The fixed body of a robot's shoulder actuator, between a strain wave reducer and the cast link that holds it. Heights are from the reducer's face, positive toward the load.

- Reducer: 170 mm across, 28 mm thick where clamped, 140 mm bore to be centred to h6, twelve M6 screws on a 158 mm circle from 15°. These go on into the link. Two 3.4 mm holes on the same circle, at 0° and 180°, are free for M3.
- Link: 144 mm bore, 18 mm deep, face at −10, 6 mm dowel on the 158 mm circle at 90°.
- Shaft: bearings 40 × 52 × 7 at −10 to −3 and 2 to 9, an oil seal 40 × 47 × 4 between them. A spinning flange begins at 10.
- Stator: 126.09 mm outside, −11 to −33, must not turn. A groove along its outside, 4 mm wide and 1.5 mm deep, can take a key. Its end windings stand 4.5 mm out, between 83 and 120.6 mm diameter, and need 1.5 mm of air.
- Brake: fits in behind the stator, and bolts on at −52.5 with four M4 on a 135 mm circle.
- 432 N m at peak; warm running; 300 a year.

Spigot, bearing bores and stator bore must share one axis, so the frame is turned, from 6061-T6, which also leads the motor's heat into the link. At 300 a year a casting would save little, as nearly every face is machined anyway.

The 170 mm flange is 10 mm thick and clamped between reducer and link. Peak torque is 432 N m ÷ 0.079 m ÷ 12 = 456 N per screw, which friction carries. A spigot drawn at 139.99 mm, 2 mm high, centres the reducer. A 60 mm hub holds the front bearing with 4 mm of wall, and the web behind it holds the rear one. Their bores are 0.035 mm tight, which aluminium's expansion uses up only after about 58 K of warming. The stator is shrunk into 126 mm, and an M4 set screw through the 9 mm wall keys it. A groove 5 mm deep in the web gives the windings their air and leaves 7 mm of metal. Two M3 threads in the flange can hold the reducer before the link is there.

CAD program (build123d, mm):

```python
"""Frame 40."""

import math
from functools import cache
from types import SimpleNamespace as Sizes
from build123d import *

A40 = Sizes(size=40, od=170, ring=28, length=33, brim=4, brim_bore=140, circle=158, out_circle=120, pilot=132, m=6, bolt=50, keeper=35, out_bolt=20, web=12, land=18, port=40.5, port_m=5,
            flex=100, wave=10, wave_bore=40, wave_circle=52, wave_m=5, wave_bolt=14, flange=10, body=144, stator=126, magnets=80, yoke=72, stack=22, field=11, coil=6, rear_m=4,
            shaft=40, bore=32, bearing=52, seal=47, clip=(37.5, 1.75), tube=30, nose_seal=47, board_x=15)
A32 = Sizes(size=32, od=142, ring=23.6, length=27.9, brim=3.6, brim_bore=114, circle=132, out_circle=99, pilot=110, m=5, bolt=40, keeper=30, out_bolt=16, web=9, land=17, port=34, port_m=5,
            flex=80, wave=8.6, wave_bore=32, wave_circle=44, wave_m=4, wave_bolt=12, flange=8, body=120, stator=104, magnets=66, yoke=59, stack=16, field=9, coil=4, rear_m=4,
            shaft=35, bore=26, bearing=47, seal=42, clip=(33, 1.5), tube=24, nose_seal=42, board_x=10)
A25 = Sizes(size=25, od=110, ring=19.5, length=22, brim=3.4, brim_bore=88, circle=102, out_circle=76, pilot=84, m=4, bolt=35, keeper=25, out_bolt=12, web=7, land=14, port=27.4, port_m=4,
            flex=61, wave=6.3, wave_bore=24, wave_circle=33, wave_m=3, wave_bolt=8, flange=8, body=92, stator=78, magnets=48, yoke=42, stack=12, field=7, coil=4.7, rear_m=3,
            shaft=25, bore=19, bearing=37, seal=32, clip=(23.9, 1.2), tube=17, nose_seal=32, board_x=0)
BOLTS, BOLT_FIRST = 12, 15  # holes on each face of a reducer; the first of the outer ones, in degrees
KEEPERS = (0, 180)
REAR_SCREWS = (45, 135, 225, 315)
FRAME_DOWEL_AT = 90
FRAME_DOWEL = 5
PLAY = 0.16
LEAD = 0.5
PILOT_PLAY = 0.01
RACE_TIGHT = {40: 0.035, 32: 0.035, 25: 0.03}
HUB_TOP = 9
HUB_LOW = -10
HUB_WALL = 4
BEARING_W = 7
SEAL_W = 4
SEAL_STOP = 0.8
SPIGOT = 2
STACK_TOP = -11
WINDING = 4.5
WINDING_AIR = 1.5
CHAMBER = 7
LID = 3.5
LID_HUB = 2
LIP = 2
for a in (A40, A32, A25):
    a.wave_top = a.length - 1.5
    a.wave_low = a.wave_top - a.wave
    a.stack_low = STACK_TOP - a.stack
    a.brake_top = a.stack_low - WINDING - WINDING_AIR
    a.field_top = a.clip_top = a.brake_top - 7
    a.field_low = a.field_top - a.field
    a.back = a.field_low + 4.5
    a.key_low = a.brake_top - 5
    a.lid = a.field_low - CHAMBER
    a.rear = a.lid - LID
    a.shaft_end = a.lid + LID_HUB + 0.8
    a.rear_circle = (a.body + a.stator) / 2
    a.exit_circle = a.stator - 10
    a.nose_top = a.length + SEAL_W - 1
    a.bush_low = a.length + SEAL_W
    a.bush_top = a.length + a.web + 2.5
    a.tube_top = a.bush_top - LIP - 0.3
    a.stator_screw = 6 if a.body - a.stator < 17 else 8
PITCH = {2.5: 0.45, 3: 0.5, 4: 0.7, 5: 0.8, 6: 1, 8: 1.25}
CLEAR = {2.5: 2.9, 3: 3.4, 4: 4.5, 5: 5.5, 6: 6.6}
UP = (Align.CENTER, Align.CENTER, Align.MIN)


def outline(corners, plane=Plane.XY):
    """A polygon; a third number rounds that corner."""
    with BuildSketch() as s:
        with BuildLine():
            Polyline([c[:2] for c in corners], close=True)
        make_face()
        for c in corners:
            if len(c) > 2:
                fillet(s.vertices().sort_by_distance((*c[:2], 0))[0], c[2])
    face = s.face()
    return plane * (face if face.normal_at().Z > 0 else -face)


def turned(profile, at=Plane.XY, mode=Mode.ADD):
    """Revolves a profile of (radius, height) about the plane's normal."""
    revolve(outline(profile, Plane(at.origin, at.x_dir, -at.y_dir)), Axis(at.origin, at.z_dir), mode=mode)


def disc(d, z0, z1, at=Plane.XY, places=((0, 0),), mode=Mode.ADD):
    with Locations(at), Locations([(x, y, min(z0, z1)) for x, y in places]):
        Cylinder(d / 2, abs(z1 - z0), align=UP, mode=mode)


def bore(d, z0, z1, at=Plane.XY, places=((0, 0),)):
    disc(d, z0, z1, at, places, Mode.SUBTRACT)


def drilled_depth(m, depth):
    return depth + round(2 * PITCH[m], 1)


def tapped(m, depth, at, places=((0, 0),)):
    """Blind threads that run down from a plane."""
    bore(m, 1, -depth, at, places)
    bore(m - PITCH[m], 0, -drilled_depth(m, depth), at, places)


def reamed(d, depth, at, places):
    """Blind holes for pins that run down from a plane."""
    bore(d, 1, -depth, at, places)
    bore(d - 0.2, 0, -depth - 0.5, at, places)


def flipped(at):
    return Plane(at.origin, at.x_dir, -at.z_dir)


def radial(r, angle, z, at=Plane.XY):
    """A plane that touches a cylinder about the plane's normal, facing out."""
    out = at.x_dir * math.cos(math.radians(angle)) + at.y_dir * math.sin(math.radians(angle))
    return Plane(at.origin + at.z_dir * z + out * r, at.z_dir, out)


def ring(d_out, d_in, z0, z1):
    with BuildPart() as p:
        disc(d_out, z0, z1)
        bore(d_in, z0, z1)
    return p.part


def around(d, angles):
    return [(d / 2 * math.cos(math.radians(a)), d / 2 * math.sin(math.radians(a))) for a in angles]


def spaced(count, first=0):
    return [first + 360 * k / count for k in range(count)]


def frame_front(a):
    """The frame's profile from the reducer's seat over the hub and down its bore to the rear end of the motor's room."""
    hub, race, seal, stop = a.bearing / 2 + HUB_WALL, (a.bearing - RACE_TIGHT[a.size]) / 2, a.seal / 2, HUB_TOP - BEARING_W - SEAL_STOP
    spigot, shoulder = (a.brim_bore - PILOT_PLAY) / 2, HUB_LOW + BEARING_W
    return [(spigot, 0), (spigot, SPIGOT - LEAD), (spigot - LEAD, SPIGOT), (hub, SPIGOT), (hub, HUB_TOP), (race + LEAD, HUB_TOP), (race, HUB_TOP - LEAD), (race, HUB_TOP - BEARING_W),
            (seal - 1, HUB_TOP - BEARING_W), (seal - 1, stop), (seal, stop), (seal, shoulder + 0.8), (seal + 0.3, shoulder), (race, shoulder), (race, HUB_LOW + LEAD), (race + LEAD, HUB_LOW),
            (a.stator / 2 - 1.2, HUB_LOW), (a.stator / 2 - 1.2, STACK_TOP), (a.stator / 2, STACK_TOP), (a.stator / 2, a.back + LEAD), (a.stator / 2 + LEAD, a.back)]


def frame_profile(a):
    body = (a.body - PLAY) / 2
    return [(a.od / 2, -a.flange + LEAD), (a.od / 2, 0), *frame_front(a), (body - LEAD, a.back), (body, a.back + LEAD), (body, -a.flange), (a.od / 2 - LEAD, -a.flange)]


def winding_room(a):
    """Inner and outer diameter and floor of the groove for the stator's end winding."""
    return a.magnets, a.stator - 2.4, STACK_TOP + WINDING + WINDING_AIR


def stator_screw_seat(a, d):
    return radial(d / 2, 90, STACK_TOP - a.stack / 2)


def cut_frame(a, d):
    inner, outer, floor = winding_room(a)
    add(ring(outer, inner, HUB_LOW - 0.5, floor), mode=Mode.SUBTRACT)
    tapped(a.rear_m, 2 * a.rear_m + 2, flipped(Plane.XY.offset(a.back)), around(a.rear_circle, REAR_SCREWS))
    bore(4, 1, (a.stator - d) / 2 - 1, stator_screw_seat(a, d))


@cache
def make_frame(size):
    a = BY_SIZE[size]
    with BuildPart() as p:
        turned(frame_profile(a))
        cut_frame(a, a.body)
        bore(CLEAR[a.m], 1, -a.flange - 1, places=around(a.circle, spaced(BOLTS, BOLT_FIRST)))
        bore(3, 1, -a.flange - 1, places=around(a.circle, KEEPERS))
        reamed(a.m, FRAME_DOWEL, flipped(Plane.XY.offset(-a.flange)), around(a.circle, [-FRAME_DOWEL_AT]))
    return p.part


BY_SIZE = {a.size: a for a in (A40, A32, A25)}

result = make_frame(40)
```
